This piece shuts the battery bay in a prosthetic forearm and carries a circuit board on its outer side. Take the middle of the bay's mouth as datum, x along its long side. The mouth is 41.2 x 22.2 mm with 3 mm corners and a 1.4 mm wall round it. Two posts of 6.4 mm stand level with it at (0, ±15), each with a 1.7 mm pilot hole 7 mm deep for 2.2 x 6.5 mm tapping screws.

The 84 g pack ends 2 mm below the mouth, and a 3 mm foam pad there has to be squeezed to fill the gap. The pack's leads come out at (−18, 7) and turn outward to x −23 to pass the board's edge. The board is 40 x 38 x 1.6 mm, centred on (0, −4), and takes the same screws at (±16, −2). Leave 3 mm free under it for solder joints. We need 200 a year.

The load is only the foam's squeeze and the pack's weight with the arm raised, so a 2 mm plate in PA12 is enough. At 200 a year I print it in nylon powder, with the board's posts in one piece with the plate.

The outline follows the bay's outer wall, 44 x 25 mm. A crossbar 6.4 mm wide runs out over the two posts, with 2.5 mm clearance holes. One corner is cut away by 7.5 x 9 mm where the leads come up. Because the notch is open at the edge, the leads slip in from the side and no plug has to be threaded through.

Two posts of 5 mm diameter lift the board 5 mm. The tapping screw passes 1.6 mm of board and goes 4.9 mm further, almost the post's whole height, so the 1.7 mm pilot runs on into the plate to leave room beyond the point. It is 6.4 mm deep and leaves a 0.6 mm floor, so no screw point can reach the pack.

The lid's own two screws set the lift. Their heads stand 1.8 mm high at (0, ±15), under the board, and a lift of 4 mm would leave 2.2 mm for solder joints where 3 mm is needed. With 5 mm, 3.2 mm stays free there.

The part in CadQuery (millimetres):

```python
"""Battery lid. Z points to the elbow; the socket's board stands on it."""

import cadquery as cq

CELL_W = 40
CELL_T = 21
BAY_WALL = 1.4
BAY_PLAY = 0.6
BAY_POST_D = 6.4
BAY_POST_AT = 15
LID_T = 2
SOCKET_BOARD_AT = (0, -4)
SOCKET_BOARD_LIFT = 5  # leaves 3.2 for solder joints over the heads of the lid's own screws
SOCKET_BOARD_SCREWS = [(-16, 2), (16, 2)]

BAY_POSTS = [(0, side * BAY_POST_AT) for side in (-1, 1)]
BAY_SIZE = (CELL_W + 2 * BAY_PLAY, CELL_T + 2 * BAY_PLAY)
SOCKET_BOARD_POSTS = [(SOCKET_BOARD_AT[0] + x, SOCKET_BOARD_AT[1] + y) for x, y in SOCKET_BOARD_SCREWS]
CELL_LEAD_AT = (-18, 7)  # on the lid

ears = cq.Workplane("XY").slot2D(2 * BAY_POST_AT + BAY_POST_D, BAY_POST_D, 90).extrude(LID_T)

# the pack's leads
lead_opening = (
    cq.Workplane("XY")
    .center(CELL_LEAD_AT[0] - 2, CELL_LEAD_AT[1] + 2)
    .rect(11, 11)
    .extrude(LID_T)
    .edges("|Z")
    .fillet(2)
)

lid = (
    cq.Workplane("XY")
    .rect(BAY_SIZE[0] + 2 * BAY_WALL, BAY_SIZE[1] + 2 * BAY_WALL)
    .extrude(LID_T)
    .edges("|Z")
    .fillet(3 + BAY_WALL)
    .union(ears)
    .cut(lead_opening)
    .faces(">Z")
    .workplane(origin=(0, 0, 0))
    .pushPoints(BAY_POSTS)
    .hole(2 * 1.25)
)

lid = (
    lid.faces(">Z")
    .workplane(origin=(0, 0, 0))
    .pushPoints(SOCKET_BOARD_POSTS)
    .circle(2.5)
    .extrude(SOCKET_BOARD_LIFT)
    .faces(">Z")
    .workplane(origin=(0, 0, 0))
    .pushPoints(SOCKET_BOARD_POSTS)
    .hole(1.7, SOCKET_BOARD_LIFT + LID_T - 0.6)
    .faces(">Z")
    .edges(cq.selectors.RadiusNthSelector(0))
    .chamfer(0.2)
)

result = lid
```
